The model number has to be readable from above when the servo is mounted in a wing. It goes on a raised pad on the black nylon top case. The pad's top is flat, 6.6 mm along the servo and 7.9 mm across, with edges rounded to 0.1 mm. Measure from the pad's centre. The servo's arm can sweep close over the case, so the label should add next to no height. It will see damp air and fingers, but no rain or fuel. We need 60,000 a year, applied by hand as the last step.

A self-adhesive PET film, 0.05 mm thick, adds almost nothing under the arm and, unlike paper, doesn't soften in damp air.

I make it 6.0 x 7.3 mm. That uses nearly all of the pad, but the film must also keep off the rounded edges, where it would start to peel. The margin is 0.3 mm to the pad's ends and to its sides, and the rounding takes 0.1 mm of each. That leaves 0.2 mm of flat all round, and the film still has to be placed with care. At a width of 7.6 mm only 0.05 mm would be left at the sides, which is less than a hand can hold, and the film would often lap over a rounded edge. The corners are rounded to 0.2 mm, because sharp ones lift first under a finger.

A plain outline like this is die cut from printed film with an etched flexible die; a steel rule can't be bent to corners of 0.2 mm.

The part in CadQuery (millimetres):

```python
"""Top label."""

import cadquery as cq

EDGE_R = 0.2
LABEL_T = 0.05
TOP_LABEL = (6.0, 7.3)


def label(length, width):
    return (
        cq.Workplane("XY")
        .rect(length, width)
        .extrude(LABEL_T)
        .edges("|Z")
        .fillet(EDGE_R)
    )


result = label(*TOP_LABEL)
```
